If homing fails, a carriage of 3.3 kg runs to the end of its rail at 0.3 m/s with its motor still pushing. This part holds the rubber buffer that catches it. Allow 300 N along the rail.

The buffer is 15 mm across with an M4 stud 10 mm long. Its axis must lie over the rail's centreline, 18 mm above the bed, to meet the rail block. The bed is aluminium, 10 mm thick, with two M5 threads 12 mm to either side of that centreline.

The carriage plate, 27 mm above the bed, comes to 10 mm from the line through the threads. Towards the belt there is 22 mm of room from the centreline. Along the rail, keep within 10 mm of the line through the threads. One stands at each end, so 400 a year. The place is dry.

The load is 300 N at 18 mm height, a tipping moment of 5.4 N m. A block 12 mm thick tips about its lower edge, 6 mm from the screws, so the two M5 screws share 900 N. That is light work for them.

I mill it from 6061 as a plain block, 12 × 36 × 26 mm. The screws pass down its full height, which keeps the whole block in compression and needs no thin foot. M5 × 35 screws reach 9 mm into the 10 mm bed.

The 26 mm height leaves 6 mm of metal above the buffer's thread. The screw heads stand on top, where the carriage does not reach. The M4 thread for the buffer runs right through at 18 mm, midway between the screws, so the push divides equally. With a through thread the same piece serves either end of the rail: the buffer simply goes in from the other face.

The part in CadQuery (millimetres):

```python
"""X stop. Holds a rubber buffer in line with the rear rail's block."""

import cadquery as cq

CLEAR = {3: 3.4, 4: 4.5, 5: 5.5, 6: 6.6}

X_BUFFER_Z = 18
X_STOP_T, X_STOP_W, X_STOP_H, X_STOP_HOLES = 12, 36, 26, 24

stop = (
    cq.Workplane("XY")
    .box(X_STOP_T, X_STOP_W, X_STOP_H, centered=(True, True, False))
    .faces(">Z")
    .workplane(origin=(0, 0, 0))
    .rarray(1, X_STOP_HOLES, 1, 2)
    .hole(CLEAR[5])
    .faces(">X")
    .workplane(origin=(0, 0, X_BUFFER_Z))
    .hole(4)  # threaded M4
)

result = stop
```
